An open box for a small rover needs its two ends closed and its corners held square while the glue sets. The side walls are 5 mm thick, 45 mm high and 194 mm long, with their outer faces 106 mm apart. The floor between them is 3 mm thick, flush with their lower edges, and stops 0.1 mm short of their ends. The finished box may be up to 205 mm long. Members will pick the loaded rover up by one end's rim, which puts 7.5 N on that end. Under the tail, a bracket also presses up on the end's lower edge with about 10 N. It is used indoors and dry, and 20 ends are needed a year.

Both ends do the same job, so I make one piece that fits either. It is 5 mm plywood, 106 x 45 mm, cut out and rebated on the router.

A plain butt joint would let the side walls slide while the glue is wet. I therefore cut a rebate 2 mm deep along three edges of the inner face: 5 mm wide at each side for the side walls, and 3 mm high at the bottom for the floor. The raised middle, 96 mm wide, fits between the side walls and sets the corners square. The 3 mm left outside covers their ends, which makes the box 194 + 2 x 3 = 200 mm long.

Each corner has about 300 mm² of glued face. The larger load, 10 N from the bracket, puts 5 N on each, or less than 0.02 MPa, so the joint needs no screws.

CAD program (CadQuery, mm):

```python
"""End wall."""

import cadquery as cq

BOX_W = 106
BOX_H = 45
WALL_T = 5
FLOOR_T = 3
REBATE = 2  # depth of the rebates for floor and long walls

wall = (
    cq.Workplane("XY")
    .rect(BOX_W, BOX_H)
    .extrude(WALL_T - REBATE)
    # rebates for the long walls and the floor
    .union(
        cq.Workplane("XY")
        .center(0, FLOOR_T / 2)
        .rect(BOX_W - 2 * WALL_T, BOX_H - FLOOR_T)
        .extrude(WALL_T)
    )
)

result = wall
```
